Inside a welded boom box, two side walls are each spliced from a 15.88 mm plate and a 9.53 mm plate whose outer faces are flush. The butt weld has a 6 mm root gap and can be reached only from outside, so something must support the molten root. The box is 239.5 mm high inside at the thicker plate's end and grows by 0.13 mm for each millimetre toward the thinner plate. The piece stays in the box for good; 60 are needed a year.

A weld made from one side needs a bar behind the gap, or the root drops through. Flush outer faces leave a step of 15.88 − 9.53 = 6.35 mm on the inside, so a flat bar of 6.35 mm fills it exactly. Its edge butts against the thick plate and its face lies on the thin one.

The bar is 50.8 mm wide. It crosses the 6 mm gap and still laps the thin plate by almost 45 mm, ample for tack welds and for a plate that is cut a little short. At 239 mm long it drops in under the 239.5 mm height, and the box only gets higher from there.

This is stock flat bar in S355, the boom's own grade, because it melts into the joint. One saw cut at each end finishes it.

The part in OpenSCAD (millimetres):

```openscad
// Fork backing.

$fn = 96;

T6 = 6.35;
BOOM_CHORD = 4360;
BOOM_END_R = 74;
CROWN_OUT = [2205, 1665];
THROAT = [1985, 1215];
FORK_ROOT = 700;
BACKING_W = 50.8;

// A corner is [x, y]; an outline passes anticlockwise round a circle [x, y, r].
function radius(n) = len(n) > 2 ? n[2] : 0;

function heading(p, q) = atan2(q[1] - p[1], q[0] - p[0]);

// The heading of the straight from corner or circle a to b.
function tangent(a, b) =
    heading(a, b) + asin((radius(a) - radius(b)) / norm([b[0] - a[0], b[1] - a[1]]));

TIP_END = [BOOM_CHORD, 0, BOOM_END_R];
OUT_BOTTOM = tangent(THROAT, TIP_END);
OUT_TOP = tangent(TIP_END, CROWN_OUT);
OUT_TAPER = (OUT_BOTTOM + 180 - OUT_TOP) / 2;

function half_depth(along, taper) = BOOM_END_R / cos(taper) + along * tan(taper);

FORK_BACKING = floor(2 * half_depth(FORK_ROOT, OUT_TAPER));
length = FORK_BACKING;
width = BACKING_W;
thickness = T6;

translate([0, -width / 2, 0])
    cube([length, width, thickness]);
```
